A mobile robot's side hatch needs something firm to screw to, because the skin is only 1.5 mm steel. This part is joined to the inside of the skin. Datum: hatch centreline at floor level, x sideways, z up, mm.

- Hatch: x ±127.5, z 75 to 260, upper corners clipped by 20. Its M3 screws sit at (±123, 87), (±123, 198) and (±78, 255.5).
- Skin opening: 1 mm larger at the sides and top, and open below. The skin's lower edge rises outward at 45° from (±131, 72).
- A battery 226 wide, z 85 to 212, slides through.
- The deck's underside is at z = 301; its edge should be held up here, with up to 1,000 N on it.
- A skin tab 20 wide folds inward at x = 0 and takes the top 4 mm.
- The hatch comes off often. Dry indoor use.
- 300 a year, two per robot.

An upside-down U does both jobs: its legs and bridge back the hatch's edge, and its top carries the deck. The bottom stays open.

I laser-cut it from 3 mm DC01, the skin's own steel, so it spot-welds to the skin and is coated with it. Three millimetres gives M3 six turns of thread; the skin alone would give three.

The inner edge lies 8.5 inside the hatch's outline, which leaves 238 clear for the 226 battery. The outer edge overlaps the skin by 13 beside the opening, room for the welds. The lower corners follow the skin's 45° edge, so nothing shows below it.

The laser leaves the inner edge sharp, just where hands reach in for the battery. So it is broken by 0.3 on both faces before the frame is welded in.

At the top, a notch 26 wide and 7 deep clears the folded tab. The remaining 257 mm of edge carries 1,000 N at 1,000 / (257 × 3) = 1.3 MPa.

The model, in CadQuery:

```python
"""Hatch frame, drawn flat: y is the height above the floor, z the thickness, and the skin lies on the face at z = 3."""

import math
import cadquery as cq

HEIGHT = 307
SKIRT_BOTTOM = 72
SKIRT_X = 131
DECK_T = 6
DECK_Z = HEIGHT - DECK_T
HATCH_X = 127.5
HATCH_BOTTOM = 75
HATCH_TOP = 260
HATCH_CLIP = 20
HATCH_SCREWS = [(s * x, z) for s in (-1, 1) for x, z in ((123, 87), (123, 198), (78, 255.5))]
HATCH_FRAME_T, HATCH_LEDGE, HATCH_LAP, TAB_NOTCH = 3, 8.5, 14, (26, 7)
EDGE_BREAK = 0.3  # on the inner edge, which hands meet


def hatch_outline(grow, bottom):
    """The hatch's outline in x and height, grown at the sides and top, down to the given bottom."""
    x, z, clip = HATCH_X + grow, HATCH_TOP + grow, HATCH_CLIP + grow * (2 - math.sqrt(2))
    return [(-x, bottom), (x, bottom), (x, z - clip), (x - clip, z), (clip - x, z), (-x, z - clip)]


FRAME_X = HATCH_X + HATCH_LAP
SKIRT_CLIP = FRAME_X - (SKIRT_X + HATCH_BOTTOM - SKIRT_BOTTOM)  # the skirt rises at 45 degrees

opening = cq.Workplane("XY").polyline(hatch_outline(-HATCH_LEDGE, 0)).close().extrude(HATCH_FRAME_T)
notch = (
    cq.Workplane("XY", origin=(0, DECK_Z, 0))
    .rect(TAB_NOTCH[0], 2 * TAB_NOTCH[1])
    .extrude(HATCH_FRAME_T)
    .edges("|Z")
    .fillet(2)
)

frame = (
    cq.Workplane("XY", origin=(0, (DECK_Z + HATCH_BOTTOM) / 2, 0))
    .rect(2 * FRAME_X, DECK_Z - HATCH_BOTTOM)
    .extrude(HATCH_FRAME_T)
    .edges("|Z and <Y")
    .chamfer(SKIRT_CLIP)
    .cut(opening)
    .cut(notch)
)

frame = (
    frame.edges("#Z")
    .filter(
        lambda edge: abs(edge.Center().x) < HATCH_X - HATCH_LEDGE + 0.1
        and edge.Center().y < HATCH_TOP - HATCH_LEDGE + 0.1
    )
    .chamfer(EDGE_BREAK)  # on both faces
)

result = (
    frame.faces(">Z")
    .workplane(origin=(0, 0, 0))
    .pushPoints(HATCH_SCREWS)
    .hole(3)
)
```
